The cap closes a six-sided plastic column and carries the neck of a phone holder. Heights are from the column's inner deck; positions from its upright axis, y to the back.

- Column: about 58 mm over the rounded corners, one of which stands 35° from the front (-y) toward +x, wall 1.8 mm, rim 2.3 mm above the deck. The deck is 1.6 mm thick.
- Deck holes for 2 x 6 mm screws, driven from below: (0, -15), (13, 19), (-13, 19).
- Neck: flat root at height 10, 36.4 mm wide, from y = 9 to 20; behind it the neck's back cover reaches y = 24, 0.4 mm higher. Two 2.9 x 9.5 mm screws enter it from below at (±9, 15.8) and need 6.5 mm in the neck. Between them it has a slot of 7.2 x 2.8 mm for locating.
- Load: 10 N at 97 mm above the neck's root, any direction, about 1 N m.
- The holder swings past in front: ahead of y = 5, stay below 10 mm.
- No screw may show.
- Quantity: 60,000 a year.

About 1 N m arrives on a small neck root and has to reach the deck without bending a thin lid. I mould the cap in PC-ABS and put the stiffness underneath.

Four lengthwise ribs, 1.4 mm thick, run under the neck's plinth down to the deck, so the load goes straight through. The front and rear cap screws are 34 mm apart, and 1/0.034 gives about 30 N between them. Sideways the two rear screws are 26 mm apart, for about 40 N.

The plinth is 3 mm thick under the neck's screws, which leaves them 6.5 mm of thread in the neck. A key of 7 x 2.6 mm, 1.6 mm high, fits the slot. The plinth flares into the cap at the front, to spread the stress.

Elsewhere the top is 1.6 mm thick and only 7.8 mm above the deck, clear of the holder. A lip drops inside the column's wall with 0.15 mm of play and rests on the deck. All screws come from below, and the gate is on the key, hidden by the neck.

The model, in CadQuery:

```python
"""Top cap. Z = 99 is the upper face of the column's deck, from which the brief counts its heights."""

import math
import cadquery as cq

RIB_DRAFT = 0.6
RIB = 1.2
PILOT = 1.6
BOSS = 4.2
BIG_CLEAR = 3.3
FIT = 0.15  # play a side where one moulding locates another
COLUMN = (29.4, 35)  # radius and bearing of the corners at the column's top
BULGE, CREASE_R = 1 / 30, 2.2
SHELL_WALL = 1.8
DECK_Z, DECK_T = 97.4, 1.6
CAP = [(101.6, 0.7), (102.2, 0), (103.2, 0.1), (106, 3.4), (106.8, 5.3)]  # height, and how far inside the column's top
CAP_T, PLINTH_T, CAP_SCREWS, CAP_RIBS = 1.6, 3, [(0, -15), (13, 19), (-13, 19)], (-12.8, -5.2, 5.2, 12.8)
NECK = (109, 18.2, 10.3, 3.6)
NECK_BACK = 20
NECK_CROWN = 1.1
NECK_Z = NECK[0]
NECK_SCREWS, NECK_KEY, NECK_KEY_H = [(9, 15.8), (-9, 15.8)], (7, 2.6), 1.6


def tan(degrees):
    return math.tan(math.radians(degrees))


def level(z):
    return cq.Workplane("XY", origin=(0, 0, z))


def rounded(wire, radius, z):
    """The closed wire with all its corners rounded, lifted to z."""
    face = cq.Face.makeFromWires(wire)
    return face.fillet2D(radius, face.Vertices()).outerWire().moved(cq.Location((0, 0, z)))


def hexagon(z, inset=0):
    """The section of the column's top, with bulging faces and round creases, drawn at z."""
    radius, bearing = COLUMN
    radius -= 1.1 * inset
    middle = radius * (math.cos(math.pi / 6) + BULGE)

    def point(r, angle):
        a = math.radians(bearing + angle)
        return r * math.sin(a), -r * math.cos(a)

    section = cq.Workplane("XY").moveTo(*point(radius, 0))
    for k in range(6):
        section = section.threePointArc(point(middle, 60 * k + 30), point(radius, 60 * k + 60))
    return rounded(section.close().val(), CREASE_R, z)


def plinth_section(z, flare):
    """The neck's root, flared at the front."""
    _, half, front, crown = NECK
    section = (
        cq.Workplane("XY")
        .moveTo(-half - flare / 8, front - flare)
        .threePointArc((0, front - NECK_CROWN - flare), (half + flare / 8, front - flare))
        .lineTo(half + flare / 25, NECK_BACK + 0.6)
        .threePointArc((0, NECK_BACK + crown + flare / 8), (-half - flare / 25, NECK_BACK + 0.6))
        .close()
    )
    return rounded(section.val(), 1.4, z)


def loft(sections):
    return cq.Workplane(obj=cq.Solid.makeLoft(sections, True))


seat, top = DECK_Z + DECK_T, CAP[-1][0]

# lead the neck's load to the screws and the deck
rib_root = NECK_Z - 1
rib_h = rib_root - seat
rib_plan = (
    cq.Sketch()
    .push([(x, 0) for x in CAP_RIBS])
    .rect(1.4, 60)
    .reset()
    .push([(0, CAP_SCREWS[0][1])])
    .rect(CAP_RIBS[2] - CAP_RIBS[1], RIB)
    .reset()
    .clean()
)
ribs = (
    level(rib_root)
    .placeSketch(rib_plan)
    .extrude(rib_h, taper=RIB_DRAFT)
    .pushPoints(CAP_SCREWS)
    .circle(BOSS / 2 + rib_h * tan(RIB_DRAFT))
    .extrude(rib_h, taper=RIB_DRAFT)
    .mirror("XY", (0, 0, rib_root))
)

plinth_pocket = (
    cq.Sketch()
    .polygon([(-15.8, 11), (15.8, 11), (15, 17.6), (10.5, 21), (-10.5, 21), (-15, 17.6), (-15.8, 11)])
    .vertices()
    .fillet(1.5)
    .reset()
)
room = (
    loft([hexagon(z, inset) for z, inset in ((seat - 0.1, 3.1), (103.6, 3.25), (top - CAP_T, 5.3))])
    .union(level(101).placeSketch(plinth_pocket).extrude(NECK_Z - PLINTH_T - 101, taper=2))
    .cut(ribs)
)

plinth = loft(
    [plinth_section(z, flare) for z, flare in ((102.5, 5), (top - 0.1, 3.2), (top + 0.5, 1.6), (top + 1.2, 0.6), (NECK_Z, 0))]
)
lip = cq.Workplane(
    obj=cq.Solid.extrudeLinear(hexagon(seat, SHELL_WALL + FIT), [], cq.Vector(0, 0, CAP[0][0] - seat))
)
cap = (
    loft([hexagon(z, inset) for z, inset in CAP])
    .union(plinth)
    .union(lip)
    .cut(room)
    .cut(level(seat).pushPoints(CAP_SCREWS).circle(PILOT / 2).extrude(top - CAP_T - seat))
    .cut(level(NECK_Z - PLINTH_T).pushPoints(NECK_SCREWS).circle(BIG_CLEAR / 2).extrude(PLINTH_T))
)

# locates the neck
key = level(NECK_Z).center(0, NECK_SCREWS[0][1]).slot2D(*NECK_KEY).extrude(NECK_KEY_H, taper=5)

result = cap.union(key)
```
